- Two of these mesh with each other and swing a pod guard; one of them is driven by a motor pinion.
- Datum: the deck's top, z = 0.
- Pinion: stainless, module 1, 18 teeth, 34 mm away, teeth at z = 4 to 12. Distance between the two gears: 50 mm.
- Shaft: 8 mm, with a 3 mm cross hole at z = 16. The gear's angle on it must never slip.
- The shaft's bearing is flush with the deck. Its inner ring is 10.6 mm across, and only that may be touched.
- Screw heads 3 mm high stand on the deck within reach of the teeth.
- Room up to z = 20.
- Torque: 1.2 N m, through 75 degrees.
- No grease: this runs beside wafer pods in a cleanroom.
- 1,200 a year.

Two equal gears 50 mm apart in module 1 have 50 teeth each, and that also suits the pinion at (18 + 50)/2 = 34 mm.

Acetal runs dry against steel and, at so light a load and so short a swing, also against itself. The tooth load is 1.2/0.025 = 48 N on a face 8 mm wide, which is light for it. The blank is turned from rod, and the teeth are hobbed on the reamed bore, so they run true to the shaft.

A boss of 10.5 mm, 4 mm high, rests on the bearing's inner ring alone and lifts the teeth 1 mm over the screw heads.

A set screw could slip, so a 3 mm pin goes right through gear and shaft. Its hub is 28 mm across and 8 mm high, which gives the pin 10 mm of plastic on each side. At a mean radius of 9 mm each side takes 1,200/(2 × 9) = 67 N, or 67/(3 × 10) = 2.2 MPa.

CAD program (CadQuery, mm):

```python
"""Guard gear."""

from math import acos, cos, degrees, pi, radians, sin, tan
import cadquery as cq


def polar(radius, angle, about=(0, 0)):
    return (about[0] + radius * cos(radians(angle)), about[1] + radius * sin(radians(angle)))


BACKLASH = 0.08
SHAFT_SHOULDER = 10.5
CROSS_PIN_D = 3
GUARD_TEETH = 50
GEAR_W = 8
GEAR_BOSS = 4
GEAR_HUB = 8
GEAR_HUB_D = 28


def toothed(teeth, start, width):
    """Involute teeth of module 1 and 20 degrees, the first on +x."""
    pitch, pressure = teeth / 2, radians(20)
    base, tip, root = pitch * cos(pressure), pitch + 1, pitch - 1.25

    def flank(radius, tooth, side):
        roll = acos(base / max(radius, base))
        half = (pi / 2 - BACKLASH) / teeth + tan(pressure) - pressure - tan(roll) + roll
        return polar(radius, tooth * 360 / teeth + side * degrees(half))

    outline = cq.Workplane("XY", origin=(0, 0, start)).moveTo(*flank(root, 0, -1))
    for k in range(teeth):
        if k > 0:
            outline = outline.lineTo(*flank(root, k, -1))
        outline = (
            outline.threePointArc(flank(pitch, k, -1), flank(tip, k, -1))
            .threePointArc(flank(tip, k, 0), flank(tip, k, 1))
            .threePointArc(flank(pitch, k, 1), flank(root, k, 1))
        )
    return outline.close().extrude(width)


top = GEAR_BOSS + GEAR_W + GEAR_HUB
shoulder = cq.Workplane("XY").circle(SHAFT_SHOULDER / 2).extrude(GEAR_BOSS)
hub = cq.Workplane("XY", origin=(0, 0, top - GEAR_HUB)).circle(GEAR_HUB_D / 2).extrude(GEAR_HUB)
bore = cq.Workplane("XY").circle(8 / 2).extrude(top)
cross_hole = (
    cq.Workplane("YZ", origin=(0, 0, top - GEAR_HUB / 2))
    .circle(CROSS_PIN_D / 2)
    .extrude(GEAR_HUB_D, both=True)
)

result = (
    toothed(GUARD_TEETH, GEAR_BOSS, GEAR_W)
    .union(shoulder)
    .union(hub)
    .cut(bore)
    .cut(cross_hole)
)
```
